On the side of a freezer cabinet, a cam lever catches a roller and draws the door shut. Design the base that holds the roller's 10 mm post. From the post's axis, three M6 countersunk screws stand 17 mm further back, at 28 mm above, level and 28 mm below; the cabinet's front edge is 21 mm ahead. The lever's housing sweeps past 9 mm off the cabinet's side. When someone leans on the shut lever, the roller takes about 520 N up or down, 15 mm off the side. Gloved hands, frost and ethanol wipes reach it.

I have 9 mm under the moving lever, so the screw heads should not stand proud. A flat 5 mm plate with flush screws leaves 4 mm of clearance. At 5 mm, the 90° countersinks still have about 1.5 mm of full-size hole below them.

The load acts 12.5 mm above the plate's mid-plane: 520 × 12.5 = 6.5 N·m. The line across the post hole also cuts the middle countersink, and the broken rim takes 0.5 mm at each end, so 42 − 10 − 13.5 − 1 = 17.5 mm of full-depth width remains, with a section modulus of 17.5 × 5² / 6 = 73 mm³. That gives 89 MPa even if one side takes it all, well below the 210 MPa or so at which 304 yields.

The outline is 42 × 76 mm, shifted 7 mm back so that it surrounds both the post and the screw row. It ends 7 mm behind the cabinet's front edge. Corners are rounded to 10 mm for gloves. The post hole goes right through, so the post can be welded from behind, out of sight. Stainless 304 needs no paint that the roller or a wipe could wear off. The plate is laser-cut, then countersunk. Straight from the laser, the rim of its outer face is square and sharp and can cut a glove, so it is broken by 0.5 mm all round.

The part in OpenSCAD (millimetres):

```openscad
// Strike plate.

$fn = 96;

SCREW_ROW = [-28, 0, 28];
SCREW_X = -17;
SCREW_R = 3.3;
SINK_R = 6.75;
LATCH_PLATE = 5;
EDGE_BREAK = 0.5;  // on the outer face's rim, which gloves reach

size = [42, 76];
centre = [-7, 0];
seats = [[10, [0, 0]]];

eps = 0.01;

module rod(d, z0, z1, centre = [0, 0]) {
    translate([centre[0], centre[1], z0])
        cylinder(h = z1 - z0, d = d);
}

// A rounded rectangle, w by h, from z0 to z1.
module pad(w, h, r, z0, z1, centre = [0, 0]) {
    translate([centre[0], centre[1], z0])
        linear_extrude(z1 - z0)
            offset(r = r)
                square([w - 2 * r, h - 2 * r], center = true);
}

// A through hole with a 90 degree countersink in the top face.
module screw_hole() {
    sink = SINK_R - SCREW_R;
    rod(2 * SCREW_R, -eps, LATCH_PLATE + eps);
    translate([0, 0, LATCH_PLATE - sink])
        cylinder(h = sink + eps, r1 = SCREW_R, r2 = SINK_R + eps);
}

difference() {
    // The outer face is smaller all round, which breaks its rim.
    hull() {
        pad(size[0], size[1], 10, 0, LATCH_PLATE - EDGE_BREAK, centre);
        pad(size[0] - 2 * EDGE_BREAK, size[1] - 2 * EDGE_BREAK, 10 - EDGE_BREAK, 0, LATCH_PLATE, centre);
    }
    for (y = SCREW_ROW)
        translate([SCREW_X, y, 0])
            screw_hole();
    for (seat = seats)
        rod(seat[0], -eps, LATCH_PLATE + eps, seat[1]);
}
```
